- Job: under the front base of a weight bench, hold two carriage bolts against turning and take their pull. It must stay on the base when the bolts are out.
- Datum: centre of the base's flat underside, 14 mm above the floor. The base tube is 70 mm wide and straight for 256 mm.
- Bolts: M10, at 57.5 mm either side of the datum along the base. Square necks 10.5 mm across and 6.6 mm long; heads 24 mm across and 5.4 mm high, underneath.
- Above each bolt position a crush tube, 20 mm outside and 16 mm inside, lands on this part through a hole in the base.
- Load: bolts tightened to 40 Nm, about 20 kN each. The joint above carries an estimated 390 Nm fore and aft.
- Indoors, with sweat and floor cleaning.
- 2,000 a year.

The bolts' clamp has to pass from head to crush tube without bending this part, and the heads must stay off the floor.

I use a flat S355 plate, 150 x 60 x 5 mm, cut by laser, deburred, welded to the base and powder coated with it. A laser cuts the square holes directly, with no die. They are 11 mm across, which leaves 0.25 mm on each side of the 10.5 mm necks and still stops them turning.

At 5 mm thick, 1.6 mm of each neck passes on into the crush tube. Its corners measure 14.8 mm across and clear the 16 mm bore. The head ends 14 - 5 - 5.4 = 3.6 mm above the floor.

The head's 24 mm covers the crush tube's 20 mm, so the 20 kN goes straight through the plate. The 60 mm width leaves a 5 mm step on each side of the base for the weld. The corners have a 5 mm radius.

CAD program (OpenSCAD, mm):

```openscad
/*
Front base plate.

The origin is the centre of the plate's underside, 5 mm below the brief's datum; y runs along the base and z points up.
*/

$fn = 96;

STOUT = 5;
HEAVY = 6;
PLATE_L = 150;
BASE_BOLTS = 115;
BASE_PLATE_W = 60;
NECK_HOLE = 11;
FRONT_PLATES = [STOUT, HEAVY];
w = BASE_PLATE_W;
length = PLATE_L;
t = FRONT_PLATES[0];
pitch = BASE_BOLTS;
corner_r = 5;

linear_extrude(height = t)
    difference() {
        offset(r = corner_r)
            square([w - 2 * corner_r, length - 2 * corner_r], center = true);
        for (y = [-pitch / 2, pitch / 2])
            translate([0, y])
                square(NECK_HOLE, center = true);
    }
```
